This is the lower end of an upright syringe pump. It joins the motor to two tie rods and carries that end of the pump on a sheet wall.

Datum: the lead screw's axis and the motor's top face.

- Motor: NEMA 23, 56.4 mm square, with a centring boss of 38.1 x 1.6 mm and four 5 mm holes on a 47.14 mm square, for M4 screws from below. Its lead screw is 10 mm thick.
- Tie rods: 10 mm, standing 12 mm above the datum, 22.5 mm to each side along the wall. Their ends have M5 threads, 12 mm deep.
- Lead nut: 16 mm across; at the bottom of its stroke it must meet a hard stop 12 mm above the datum.
- Wall: 30 mm from the axis, with holes for M4 screws 12 mm to each side, 6 mm up.
- Thrust: 434 N between motor and rods.
- The next pump is 65 mm along the wall.
- 1200 a year, two in each instrument.

Motor, rods and wall all have to be true to one axis, so this is a milled plate of 6061 aluminium with its register and through holes cut in one set-up.

It is 60 mm square. One edge then lies on the wall while the 56.4 mm motor stays 1.8 mm clear of it, and 5 mm remain to the next pump. The 12 mm thickness puts the upper face where the lead nut must stop. The centre hole is 12 mm: it clears the screw and leaves a ring for the 16 mm nut to land on.

The rod screws have their heads on the motor's side, in recesses 7 mm deep. A 5 mm high M5 head then ends 2 mm below the face, clear of the 1.6 mm boss.

The motor's four screws go into M4 threads in the plate and share 434 N, about 109 N each. Two more M4 threads, 8 mm deep in the edge, take the wall screws.

The part in build123d (millimetres):

```python
"""Motor plate."""

from build123d import *

X = Vector(1, 0, 0)
Z = Vector(0, 0, 1)
O = Vector(0, 0, 0)
CUT = Mode.SUBTRACT
THREADS = {3: (0.5, 2.5), 4: (0.7, 3.3), 4.83: (0.794, 4.1), 5: (0.8, 4.2), 6: (1, 5), 6.35: (0.907, 5.5), 7.94: (1.058, 6.9), 10: (1, 9), 16: (1, 15)}
CLEAR = {3: 3.4, 4: 4.5, 5: 5.5}
NEMA23 = [(a, b) for a in (-23.57, 23.57) for b in (-23.57, 23.57)]
PLATE = 60
MOTOR_PLATE_T = 12
ROD_GRIP = 5
ROD_Y = (-22.5, 22.5)
PUMP_SCREWS = (-12, 12)


def rods(points, way, d, length, mode=Mode.ADD):
    with Locations([Plane(Vector(p), z_dir=way).location for p in points]):
        Cylinder(d / 2, length, align=(Align.CENTER, Align.CENTER, Align.MIN), mode=mode)


def holes(points, way, *steps):
    """Holes from the points along a way; each step is a diameter and a depth."""
    for d, depth in steps:
        rods(points, way, d, depth, CUT)


def tapped(points, way, size, depth):
    pitch, core = THREADS[size]
    holes(points, way, (size, depth), (core, depth + 3 * pitch))


def pad(place, w, h, r, depth, mode=Mode.ADD, taper=0):
    with BuildSketch(Plane(place)) as outline:
        RectangleRounded(w, h, r) if 2 * r < min(w, h) else SlotOverall(max(w, h), min(w, h), rotation=90 * (h > w))
    extrude(outline.sketch, depth, mode=mode, taper=taper)


def pump_plate(thickness, outer_face, way):
    pad(Pos(O), PLATE, PLATE, 2, thickness)
    holes([(0, y, outer_face) for y in ROD_Y], way, (9.5, thickness - ROD_GRIP), (CLEAR[5], thickness))
    tapped([(-PLATE / 2, y, thickness / 2) for y in PUMP_SCREWS], X, 4, 8)


with BuildPart() as plate:
    pump_plate(MOTOR_PLATE_T, 0, Z)
    holes([O], Z, (38.2, 2), (12, MOTOR_PLATE_T))  # NEMA 23
    holes([(*p, 0) for p in NEMA23], Z, (4, MOTOR_PLATE_T))

result = plate.part
```
